The blades of a drone's rotor swing on two pivots, held in a thicker plate below. I want a plate above them to support the pivots' upper ends.

From the rotor's axis, the pivots stand at x = ±38 mm, y = 0, and are 9.97 mm in diameter at this end. Four M4 screws pass at x = ±11, y = ±11 mm, each through a spacer, 8 mm in diameter, that sets the height. The pivots end 4 mm above the spacers, with a 0.5 mm chamfer. A 12 mm washer lies on top at each pivot.

At 3,500 rpm each blade pulls outward with 3.6 kN, shared between the two plates. Treat the whole pull as your worst case. The rotor works in rain and crop spray. We use 8,000 a year, and both ends must match for balance.

The pulls of the two blades oppose each other, so the plate is mainly a tension strip. I cut it by laser from 4 mm 7075-T6, which is wrought and strong, ream the pivot holes and anodise it clear.

The outline is 108 mm long. It is 40 mm wide in the middle and tapers toward rounded ends, the same on both sides of the axis for balance. An 18 mm window opens the centre. Beside it 22 × 4 = 88 mm² remains, so the full 3.6 kN gives 41 MPa. At a pivot the hole's countersink and the pivot's chamfer leave 3 mm of the thickness in contact, so the bearing pressure is 3,600 / (10 × 3) = 120 MPa. Both are far below the alloy's yield of more than 400 MPa.

The pivot holes are reamed to 10 mm, which leaves 0.03 mm on the pivots: the plate drops on by hand but supports them closely. Their mouths are countersunk from below to lead the pivots in. About 11 mm of metal remains beyond each hole.

CAD program (FreeCAD, mm):

```python
"""Hub plate."""

import FreeCAD as App
import Part
from FreeCAD import Vector

Z = Vector(0, 0, 1)
SIDES = (1, -1)
CLEAR_D = {2.2: 2.4, 2.9: 3.2, 3: 3.4, 3.5: 3.9, 4: 4.5, 5: 5.5, 6: 6.6}


def whole(half):
    """A closed outline from its right half."""
    return [*half, *((-x, y) for x, y in reversed(half) if x)]


HUB_SCREWS = [(x * 11, y * 11) for x in SIDES for y in SIDES]
PIVOT_R = 38
TOP_PLATE_T = 4
HUB_PLAN = [(12, -20), (54, -16), (54, 16), (12, 20)]
HUB_CORNER = 15
HUB_WINDOW = 18
PIVOT_D = 10
PIVOT_SINK = PIVOT_D + 1


def poly(points):
    return Part.Face(Part.makePolygon([*points, points[0]]))


def pivot_cutter(at):
    """A pivot hole's cutter, with the countersink at its mouth."""
    r = PIVOT_D / 2
    depth = TOP_PLATE_T + 1
    profile = [(0, -0.5), (PIVOT_SINK / 2 + 0.5, -0.5), (r, PIVOT_SINK / 2 - r), (r, depth), (0, depth)]
    cutter = poly([Vector(x, 0, z) for x, z in profile]).revolve(Vector(0, 0, 0), Z, 360)
    return cutter.translated(at)


def hub_blank():
    blank = poly([Vector(x, y, 0) for x, y in whole(HUB_PLAN)]).extrude(Z * TOP_PLATE_T)
    corners = [e for e in blank.Edges if e.BoundBox.ZLength > TOP_PLATE_T / 2]
    return blank.makeFillet(HUB_CORNER, corners)


cutters = [Part.makeCylinder(HUB_WINDOW / 2, TOP_PLATE_T + 2, Vector(0, 0, -1))]
cutters += [Part.makeCylinder(CLEAR_D[4] / 2, TOP_PLATE_T + 2, Vector(x, y, -1)) for x, y in HUB_SCREWS]
cutters += [pivot_cutter(Vector(side * PIVOT_R, 0, 0)) for side in SIDES]

result = hub_blank().cut(cutters)
Part.show(result)
```
